Mounted on a servo's output shaft, this wheel receives the final 2.9:1 reduction and must also stop the output mechanically 100° each side of neutral, at 0.265 N m. Measured down from the underside of the shaft's bearing (inner ring 4.9 mm outside), the driving pinion (10 teeth, module 0.3, 25°, shift +0.25, 5.85 mm away) spans 0.6 to 3.75 mm, the gear below begins at 3.55 mm and carries a loose thrust washer, 2.8 mm across and 0.15 mm thick, under the shaft's foot, and the shaft offers a 3.82 mm seat with a flat 1.51 mm from centre, down to 3.25 mm. Two fixed ribs reach down to 1.0 mm between radii of 3.57 and 4.7 mm, with their stopping faces 66° each side of the line toward the pinion; 200,000 wheels are needed a year.

A 67 N tooth force on a 2.3 mm face gives about 1,500 MPa at the flanks, so the 29 teeth are hardened 42CrMo4. Metal injection moulding forms the stop lug along with them.

The lug is 28° wide and 1.0 mm high. It passes 0.1 mm under the bearing and meets each rib over 0.9 mm of height. Opposite the pinion at neutral, it has 100° to run either way.

A 4.9 mm hub rises to the bearing and touches only the inner ring. It also lengthens the bore to 3.4 mm for a steadier press fit. The bore is 3.8 mm with a flat at 1.5 mm, 0.02 mm tight on the diameter; the flat carries torque that the press alone need not. The bore is cored small and broached, with a 0.3 mm lead-in at the top where the shaft enters.

The model, in CadQuery:

```python
"""Output wheel. The last wheel, with a hub under the bearing's inner ring and the lug that meets the stop ribs.

The model's z = 0 is the wheel's underside, 3.4 mm below the bearing, and Z points up to the bearing. The lug is on +X, away from the pinion at neutral.
DECK_TOP and the names that end in _Z are heights above the servo's base."""

import math
import cadquery as cq

LEAD_IN = 0.3
DECK_TOP = 15.4
CENTRES = 5.85
RELIEF = 0.1
ROOT_FILLET = 0.38
WHEEL_GAP, END_PLAY = 0.2, 0.15  # between the faces of two wheels; between a gear and the case


def involute(angle):
    return math.tan(angle) - angle


def stage(module, pinion, wheel, centres, degrees, shift, backlash):
    """A pinion shifted against undercut, and the wheel that meets it at that centre distance. The backlash comes off the wheel."""
    pressure = math.radians(degrees)
    working = math.acos(module * (pinion + wheel) / 2 * math.cos(pressure) / centres)
    both = (pinion + wheel) * (involute(working) - involute(pressure)) / (2 * math.tan(pressure))
    return (module, pinion, pressure, shift, 0), (module, wheel, pressure, round(both - shift, 3), backlash)


FIRST_FACE, SECOND_FACE, THIRD_FACE, OUTPUT_FACE = 0.7, 0.7, 1.2, 2.3
FIRST_Z = DECK_TOP + END_PLAY
SECOND_Z = FIRST_Z + FIRST_FACE + WHEEL_GAP
THIRD_Z = SECOND_Z + SECOND_FACE + WHEEL_GAP
SECOND_H = THIRD_Z + THIRD_FACE + WHEEL_GAP - SECOND_Z
WASHER_T = 0.15
WHEEL_Z = SECOND_Z + SECOND_H + WASHER_T
BEARING_Z = 22.3
HUB_D = 4.9
HUB_BORE = 3.8
HUB_FLAT = 1.5
LUG_HALF = 14
LUG_H = BEARING_Z - RELIEF - WHEEL_Z - OUTPUT_FACE


def polar(radius, degrees):
    return radius * math.cos(math.radians(degrees)), radius * math.sin(math.radians(degrees))


def tip_radius(gear):
    module, teeth, pressure, shift, thinning = gear
    return module * (teeth / 2 + 1 + shift)


def gear_plan(gear):
    """The outline of a spur gear, with a tooth on +X: involute flanks and filleted roots."""
    module, teeth, pressure, shift, thinning = gear
    base, tip, root = module * teeth / 2 * math.cos(pressure), tip_radius(gear), module * (teeth / 2 - 1.25 + shift)
    at_base = (math.pi / 2 + 2 * shift * math.tan(pressure) - thinning / module) / teeth + involute(pressure)

    def half_tooth(radius):
        return math.degrees(at_base - involute(math.acos(base / radius)))

    # The fillet touches the flank at the radius toe, and the root circle at the angle heel
    blend = ROOT_FILLET * module
    centre = root + blend
    toe = math.hypot(base, math.sqrt(centre ** 2 - base ** 2) - blend)
    heel = half_tooth(centre) + math.degrees(blend / base)
    crest, pitch = half_tooth(tip), 360 / teeth
    radii = [toe + (tip - toe) * share for share in (0, 0.1, 0.3, 0.6, 1)]

    plan = cq.Workplane("XY").moveTo(*polar(root, -heel))
    for middle in (k * pitch for k in range(teeth)):
        rising = [polar(r, middle - half_tooth(r)) for r in radii]
        falling = [polar(r, middle + half_tooth(r)) for r in reversed(radii)]
        plan = (
            plan.radiusArc(rising[0], blend)
            .spline(rising[1:], includeCurrent=True)
            .threePointArc(polar(tip, middle), polar(tip, middle + crest))
            .spline(falling[1:], includeCurrent=True)
            .radiusArc(polar(root, middle + heel), blend)
            .threePointArc(polar(root, middle + pitch / 2), polar(root, middle + pitch - heel))
        )
    return plan.close()


def flatted_plan(workplane, diameter, flat):
    """A circle with one flat, that far from its centre on +X."""
    radius = diameter / 2
    half = math.sqrt(radius ** 2 - flat ** 2)
    return workplane.moveTo(flat, half).threePointArc((-radius, 0), (flat, -half)).close()


def sector_plan(workplane, inner, outer, start, end):
    middle = (start + end) / 2
    return (
        workplane.moveTo(*polar(outer, start))
        .threePointArc(polar(outer, middle), polar(outer, end))
        .lineTo(*polar(inner, end))
        .threePointArc(polar(inner, middle), polar(inner, start))
        .close()
    )


pinion, wheel = stage(0.3, 10, 29, CENTRES, degrees=25, shift=0.25, backlash=0.035)
length = BEARING_Z - WHEEL_Z

lug = sector_plan(
    cq.Workplane("XY").workplane(offset=OUTPUT_FACE), HUB_BORE / 2, tip_radius(wheel), -LUG_HALF, LUG_HALF
).extrude(LUG_H)
hub = cq.Workplane("XY").circle(HUB_D / 2).extrude(length)

# A hole with one flat, with a lead-in all round its upper mouth
bore = flatted_plan(cq.Workplane("XY"), HUB_BORE, HUB_FLAT).extrude(length - LEAD_IN)
mouth = flatted_plan(cq.Workplane("XY").workplane(offset=length - LEAD_IN), HUB_BORE, HUB_FLAT)
mouth = flatted_plan(mouth.workplane(offset=LEAD_IN), HUB_BORE + 2 * LEAD_IN, HUB_FLAT + LEAD_IN).loft()

result = gear_plan(wheel).extrude(OUTPUT_FACE).union(lug).union(hub).cut(bore).cut(mouth)
```
